Each front leg of a 33 kg survey drone runs from a block in the belly to a push-on foot, and has to take 372 N upward at the foot in a 3 g landing on rough ground. The datum is the point on the centreline, 322 mm above the floor, where the middle planes of both legs meet: parallel to them the block's face slopes down and outward at 48°, supports the leg from 22 to 72 mm along the slope, and has M5 threads at 32 and 58 mm. Bulkheads leave 40 mm for the leg's width at the block, the foot must stand about 278 mm out and 89 mm ahead of the bolts, and 120 legs are needed a year.

The leg is a cantilever spring, so I want high yield strength in a plain flat shape. It is cut by water jet from 8 mm 7075-T6 plate, drilled and painted; a laser would leave fine cracks in the edges of this alloy. Nothing is bent, because the block already gives the 48° slope.

The foot lifts the leg off the block, so bending peaks at the lower bolt. Across the plate the load is 372 x cos 48° = 249 N, and 249 x 0.357 m = 89 N m. With the 5.5 mm hole, 34 mm of width remains, and the stress is 245 MPa, about half of yield.

The plate keeps its full 39.5 mm through the block and as far as 95 mm. Beyond that the moment falls, so the width tapers to 36 and then 22 mm at the foot. A root of 40 mm would jam between the bulkheads: in a 40 mm gap it leaves nothing for paint and cutting tolerance. The 0.5 mm of play costs little, as the wider root would lower the stress at the lower bolt only to 241 MPa.

The forward reach comes from curving the outline within the plate. That adds a twist of 249 x 0.089 = 22 N m, which the wide root takes.

CAD program (FreeCAD, mm):

```python
"""Front leg. x down the leg from the datum, y aft from a point 177 mm behind the bolts, z = 0 in the plate's middle plane."""

import FreeCAD as App
import Part
from FreeCAD import Vector

M5_CLEAR = 5.5
LEG_T = 8
LEG_Y = -177
LEG_TOP, LEG_BOLTS = 22, (32, 58)  # along the leg from where the two legs' planes meet
LEG_CURVE = [(95, -177, 39.5), (250, -208, 36), (415, -266, 22)]  # along the leg, y of its middle, width; the first has 0.5 of play between the bulkheads

bottom = -LEG_T / 2
edges = [[Vector(x, y + way * wide / 2, bottom) for x, y, wide in LEG_CURVE] for way in (-1, 1)]
top = [Vector(LEG_TOP, edge[0].y, bottom) for edge in edges]
outline = Part.Wire([
    Part.LineSegment(top[0], edges[0][0]).toShape(),
    Part.Arc(*edges[0]).toShape(),
    Part.LineSegment(edges[0][-1], edges[1][-1]).toShape(),
    Part.Arc(*reversed(edges[1])).toShape(),
    Part.LineSegment(edges[1][0], top[1]).toShape(),
    Part.LineSegment(top[1], top[0]).toShape(),
])
leg = Part.Face(outline).extrude(Vector(0, 0, LEG_T))
for x in LEG_BOLTS:
    leg = leg.cut(Part.makeCylinder(M5_CLEAR / 2, LEG_T + 2, Vector(x, LEG_Y, bottom - 1)))

result = leg
Part.show(result)
```
